One pin is to serve two kinds of joint on a drone's swinging arms, and both must come apart for service.

First joint: an 18 mm wide aluminium lever with a 3 mm link on each side and 0.2 mm gaps, all bored 4 mm. Each link pulls with up to 251 N on landing.

Second joint: two nylon lugs with a 6 mm rod eye between them, also bored 4 mm. Measured along the pin from the outer face, the lugs span 0 to 8.5 mm and 15.5 to 25.5 mm. The outer face has a recess 6.4 mm across and 1 mm deep, and nothing may stand out of it. The load is 73 N.

The joints swing 35° each way, slowly, in dry weather. There are eight pins in a craft: 960 a year.

Both joints must come apart, so I use a headed pin with an E-clip, which comes out without force.

The first joint stacks to 18 + 6 + 0.4 = 24.4 mm. The second needs 24.5 mm from the recess floor to the far lug. A grip of 24.8 mm serves both with 0.3 to 0.4 mm of play. The head is 6 mm across and only 0.5 mm high. A head of 1 mm, as high as the recess is deep, lies flush only while it is pushed home: the second joint's 0.3 mm of play, and 0.1 mm more from the 0.6 mm clip in its groove, let it stand out by up to 0.4 mm, which is not allowed. At 0.5 mm it stays at least 0.1 mm below the outer face.

The shank is 3.96 mm, a running fit in the 4 mm bores. A link pulls 1.7 mm outside the lever's face: 251 N × 1.7 mm / 6.1 mm³ = 70 MPa of bending, which stainless 303 takes easily. It also turns well and does not rust.

The groove is 3.2 mm in diameter and 0.7 mm wide for a standard clip, and the tip is tapered for entry.

The model, in FreeCAD:

```python
"""Link pin."""

import FreeCAD as App
import Part
from FreeCAD import Vector

PIN_D = 4
PIN_HEAD = (6, 0.5)  # low enough to stay in its 1 mm recess in spite of the end play
LINK_T = 3
YOKE_W = 18


def turned(profile):
    """Revolves corners (r, z) about z."""
    points = [Vector(r, 0, z) for r, z in profile]
    face = Part.Face(Part.makePolygon([*points, points[0]]))
    return face.revolve(Vector(0, 0, 0), Vector(0, 0, 1), 360)


LINK_PIN_GRIP = YOKE_W + 2 * LINK_T + 0.8


def clip_end(grip):
    """A pin's shank below z = 0, grooved for an E-clip DIN 6799 3.2."""
    shank = PIN_D / 2 - 0.02
    return [(shank, 0), (shank, -grip), (1.6, -grip), (1.6, -grip - 0.7), (shank, -grip - 0.7), (shank, -grip - 1.6), (1.6, -grip - 2), (0, -grip - 2)]


def clip_pin(grip, head=PIN_HEAD):
    rim, high = head[0] / 2, head[1]
    return [(0, high), (rim - 0.3, high), (rim, high - 0.3), (rim, 0), *clip_end(grip)]


profile = clip_pin(LINK_PIN_GRIP)

result = turned(profile)
Part.show(result)
```
